The cook's hand turns a pasta machine by this part, which must spin freely on the end of the crank. Lengths are from the rod's end, outward positive.

- Rod: chromed steel, 10 mm diameter, straight from its bend at −63 mm to its end at 0.
- Fixing: a shoulder screw in the rod's end. Its shoulder is 5 mm in diameter and 4 mm long, its head 9 mm across and 4 mm high.
- The screw is tightened fully and must not pinch the grip.
- The hand must not feel the screw's head.
- Hand force: 40 N in any direction, with wet or floury fingers.
- 50,000 a year, at the lowest cost.

A plain sleeve does the job, moulded in polypropylene, which is cheap, bears water and slides on chromed rod without grease.

It is 70 mm long, to fill a palm, and 18 mm thick at the outer end, tapering to 16.4 mm for draft. The bore is 61 mm deep, so the sleeve stops about 2 mm short of the rod's bend. It narrows from 11.5 mm at the mouth to 10.3 mm at the bottom: the core pin draws easily, and the rod guides the grip near its end.

A web closes the bore, with a 5.3 mm eye for the screw's shoulder. The web is 3.6 mm thick against a 4 mm shoulder, which leaves 0.4 mm of end play however hard the screw is tightened.

Beyond the web, an 11 mm recess takes the screw's head and keeps it at least 1 mm below the end, where the outer edge is rounded. Two core pins meet at the eye, so the mould needs no slides.

CAD program (FreeCAD, mm):

```python
"""Grip, drawn from its mouth at z = 0, with z outward. The rod's end, the brief's zero, meets the bottom of the bore at z = 61."""

import FreeCAD as App
import Part
from FreeCAD import Vector

CRANK_D = 10
GRIP_D, GRIP_L, GRIP_BORE_L, SHOULDER_D, SHOULDER_L = 18, 70, 61, 5, 4

bore, eye, web = CRANK_D / 2 + 0.15, SHOULDER_D / 2 + 0.15, GRIP_BORE_L + SHOULDER_L - 0.4


def outer_edge(shape, z):
    circles = [e for e in shape.Edges if isinstance(e.Curve, Part.Circle) and abs(e.Curve.Center.z - z) < 1e-4]
    return max(circles, key=lambda e: e.Curve.Radius)


points = [(bore + 0.6, 0), (GRIP_D / 2 - 0.8, 0), (GRIP_D / 2, GRIP_L), (5.6, GRIP_L), (5.5, web), (eye, web),
          (eye, GRIP_BORE_L), (bore, GRIP_BORE_L)]
profile = Part.makePolygon([Vector(x, 0, z) for x, z in points + points[:1]])
grip = Part.Face(profile).revolve(Vector(0, 0, 0), Vector(0, 0, 1), 360)
grip = grip.makeFillet(1, [outer_edge(grip, 0)])
grip = grip.makeFillet(1.5, [outer_edge(grip, GRIP_L)])

result = grip
Part.show(result)
```
